- Fixed core of a joint actuator: stator outside, ring gear and rotor bearing inside. It passes torque and winding heat to the front cap.
- Datum: the face on the front cap; depths run rearward.
- Cap: Ø69.99 pilot, 2 mm deep; eight M3 screws on Ø76, every 45° from 12.5°; Ø3 dowel at 33.75°.
- Stator: Ø66 bore with a flat 32.4 mm off the axis at 202.5°, depth 8.9 to 25.
- Steel ring gear: Ø62.06, depth 2.2 to 15.7; six lugs of radius 2.2 on Ø62, along its front 5.2 mm.
- Bearing 12 x 24 x 6, depth 20.7 to 26.7, held by a Ø38 retainer with three M2.5 screws on Ø30.4.
- A Ø54 carrier turns inside to depth 19.2; the rotor's web turns behind 28.2.
- Peak torque: 49 N m from the gear, 6 from the stator. Up to 95 °C. 1,500 a year.

Everything here must share one axis, and heat must get out, so I turn one piece of 6061-T6 and leave it bare.

Between ring gear and stator only 2 mm of wall is left, and 1.4 mm at the stator's flat. Seats for the gear's lugs can't go there. They lie further forward, where the neck grows to Ø68.6, and their chamfered mouths guide the lugs in. At 95 °C aluminium outgrows steel and the press eases; the lugs still hold the 49 N m.

The stator slides on from behind against the neck's shoulder, is bonded with 0.02 mm a side, and is keyed by a flat.

The bearing seat is Ø23.99 with a 1 mm lip behind it, and its retainer screws into the floor in front. A shallow recess round the Ø35 boss thins that floor to 1.8 mm.

The flange is 4.5 mm thick for the M3 threads. Each screw takes 55/0.038/8 = 181 N. Between the screws I mill the flange back to Ø73 and leave ears.

The model, in FreeCAD:

```python
"""Stator hub. Z = 0 is the face on the front cap and +Z points forward, so depths are negative.

The stations whose names end in _z count forward from the barrel's rear face, 32.5 mm behind that face.
"""

import math
import FreeCAD as App
import Part
from FreeCAD import Vector

edge = 0.3
lead_in = 0.3
dowel_press = 0.015
bearing_press = 0.01
corner_r = 2.5  # inside corners of milled pockets
barrel_l = 35
rim_count = 8
front_angles = [k * 360 / rim_count for k in range(rim_count)]
lead_angle = 202.5
output_w = 8
rear_od = 24
rear_w = 6
shim_t = 0.5
clamp_gap = 0.15  # a retainer bears on its bearing's ring alone, and stands this far off the floor
front_t = 4.5
bearing_proud = 0.5
pilot_d = 70
pad_h = 2.5
small_screw = 2.5
large_screw = 3
hub_circle = 76
hub_angles = [a + 12.5 for a in front_angles]
dowel_d = 3
hub_dowel_angle = 33.75
planet_w, planet_play = 13, 0.2
ring_od = 62
ring_w = 13.5
lug_count = 6
lug_r = 2.2
lug_t = 5.2
lug_play = 0.03
lug_seat_d = 62.4
lug_seat_fillet = 2
lug_lead_in = 30
carrier_shoulder = 1.5
post_h = planet_w + 2 * shim_t + planet_play
sheets = 46
sheet_t = 0.35
stack_l = sheets * sheet_t
stator_bore = 66
yoke_d = 70
bond_gap = 0.04
key_flat = 0.6
hub_flange_d, hub_flange_t, hub_room_d, hub_collar_d, hub_ear_d, hub_neck_d = 83, 4.5, 59.5, 73, 7, 68.6
hub_wall, hub_boss_d, hub_lip_t, hub_lip_bore, hub_skirt_bore = 1.8, 35, 1, 21, 62
keeper_t = 2
keeper_lip = 1
keeper_circle = 30.4
keeper_angles = (30, 150, 270)
cap_face_z = barrel_l + front_t
lock_z = cap_face_z + bearing_proud
output_z = lock_z - output_w
carrier_z = output_z - carrier_shoulder
plate_z = carrier_z - post_h
ring_z = plate_z + shim_t
hub_z = barrel_l - pad_h
rear_bearing_z = 5.8
stack_z = 7.5
keeper_z = rear_bearing_z + rear_w + keeper_lip - keeper_t


def polar(r, angle, z=0):
    return Vector(r * math.cos(math.radians(angle)), r * math.sin(math.radians(angle)), z)


def on_circle(d, angles, z=0):
    return [polar(d / 2, a, z) for a in angles]


def lathe_section(outside, inside):
    """Half section in the XZ plane, contours rear to front, from corners (diameter, z) or (diameter, z, chamfer)."""
    loop = [(p[0] / 2, p[1], p[2] if len(p) > 2 else 0) for p in outside + inside[::-1]]
    points = []
    for k, (r, z, size) in enumerate(loop):
        if size:
            for a, b in (loop[k - 1][:2], loop[(k + 1) % len(loop)][:2]):
                t = size / math.dist((r, z), (a, b))
                points.append(Vector(r + (a - r) * t, 0, z + (b - z) * t))
        else:
            points.append(Vector(r, 0, z))
    return Part.Face(Part.makePolygon(points + [points[0]]))


def bored(d, depth, place):
    """A hole that enters the face at its place from the front."""
    return Part.makeCylinder(d / 2, depth, place - Vector(0, 0, depth))


def mouth(d, depth, place):
    return Part.makeCone(d / 2, d / 2 + depth, depth, place - Vector(0, 0, depth))


def pocket(wire, z_from, z_to):
    return Part.Face(wire.translated(Vector(0, 0, z_from))).extrude(Vector(0, 0, z_to - z_from))


def lobed_plan(d, circle, angles, lobe_d, radius):
    """Outline of a disc with round lobes, which blend into it."""
    disc_r, lobe_r, c = d / 2, lobe_d / 2, circle / 2
    blend_r = disc_r + radius  # where the blends have their centres
    half = math.degrees(math.acos((blend_r ** 2 + c ** 2 - (lobe_r + radius) ** 2) / (2 * blend_r * c)))
    angles = sorted(angles)
    edges = []
    for a, following in zip(angles, angles[1:] + [angles[0] + 360]):
        lobe = polar(c, a)
        on_disc, on_lobe, middle = [], [], []
        for angle in (a - half, a + half):
            centre = polar(blend_r, angle)
            p = polar(disc_r, angle)
            q = lobe + (centre - lobe) * (lobe_r / (lobe_r + radius))
            way = (p - centre) + (q - centre)
            on_disc.append(p)
            on_lobe.append(q)
            middle.append(centre + way * (radius / way.Length))
        edges += [
            Part.Arc(on_disc[0], middle[0], on_lobe[0]).toShape(),
            Part.Arc(on_lobe[0], polar(c + lobe_r, a), on_lobe[1]).toShape(),
            Part.Arc(on_lobe[1], middle[1], on_disc[1]).toShape(),
            Part.Arc(on_disc[1], polar(disc_r, (a + following) / 2), polar(disc_r, following - half)).toShape(),
        ]
    return Part.Wire(edges)


def lug_seat_plan(grow=0):
    return lobed_plan(lug_seat_d + 2 * grow, ring_od, [k * 360 / lug_count for k in range(lug_count)],
                      2 * (lug_r + lug_play + grow), lug_seat_fillet - grow)


hub_dowel = polar(hub_circle / 2, hub_dowel_angle)

hub_seat, hub_end = stack_z + stack_l - hub_z, stack_z - 0.2 - hub_z
hub_floor, hub_pilot, hub_ring_seat = keeper_z - clamp_gap - hub_z, carrier_z - 0.1 - hub_z, ring_z - hub_z
hub_bearing_seat = rear_bearing_z - hub_z
hub_blank_d = hub_flange_d + 2  # the flange before the scallops cut it back to its ears
hub_section = lathe_section(
    [(hub_boss_d, hub_bearing_seat - hub_lip_t, edge), (hub_boss_d, hub_floor - hub_wall),
     (hub_skirt_bore, hub_floor - hub_wall), (hub_skirt_bore, hub_end),
     (stator_bore - bond_gap, hub_end, lead_in), (stator_bore - bond_gap, hub_seat),
     (hub_neck_d, hub_seat), (hub_neck_d, -hub_flange_t), (hub_blank_d, -hub_flange_t), (hub_blank_d, 0)],
    [(hub_lip_bore, hub_bearing_seat - hub_lip_t), (hub_lip_bore, hub_bearing_seat),
     (rear_od - bearing_press, hub_bearing_seat), (rear_od - bearing_press, hub_floor, lead_in), (hub_room_d, hub_floor),
     (hub_room_d, hub_ring_seat), (ring_od, hub_ring_seat), (ring_od, hub_pilot), (pilot_d, hub_pilot), (pilot_d, 0, lead_in)])
lug_seat_floor = hub_ring_seat + ring_w - lug_t - 0.3
flat_r = stator_bore / 2 - key_flat
keeper_screws = on_circle(keeper_circle, keeper_angles, hub_floor)

hub = hub_section.revolve(Vector(0, 0, 0), Vector(0, 0, 1), 360)

# What is cut from the flange, leaving an ear for each screw and the dowel.
ears = lobed_plan(hub_collar_d, hub_circle, hub_angles + [hub_dowel_angle], hub_ear_d, corner_r)
scallops = Part.makeCylinder(hub_flange_d / 2 + 8, hub_flange_t, Vector(0, 0, -hub_flange_t))
scallops = scallops.cut(pocket(ears, 0, -hub_flange_t))
hub = hub.cut(scallops)

# lug seats, with a lead-in at the ledge
hub = hub.cut(pocket(lug_seat_plan(), lug_seat_floor, hub_pilot))
lead_in_depth = lead_in / math.tan(math.radians(lug_lead_in))
hub = hub.cut(Part.makeLoft([
    lug_seat_plan().translated(Vector(0, 0, hub_pilot - lead_in_depth)),
    lug_seat_plan(lead_in).translated(Vector(0, 0, hub_pilot)),
], True, True))

# the flat that keys the stack
flat_start = flat_r - bond_gap / 2
flat = Part.makeBox(yoke_d - flat_start, stator_bore / 2, hub_seat - hub_end,
                    Vector(flat_start, -stator_bore / 4, hub_end))
hub = hub.cut(flat.rotated(Vector(0, 0, 0), Vector(0, 0, 1), lead_angle))

holes = [bored(large_screw, hub_flange_t, p) for p in on_circle(hub_circle, hub_angles)]
holes.append(bored(dowel_d - dowel_press, hub_flange_t, hub_dowel))
holes += [bored(small_screw, hub_floor - hub_bearing_seat + hub_lip_t, p) for p in keeper_screws]
for hole in holes:
    hub = hub.cut(hole)
hub = hub.cut(mouth(dowel_d - dowel_press, lead_in, hub_dowel))

result = hub.removeSplitter()
Part.show(result)
```
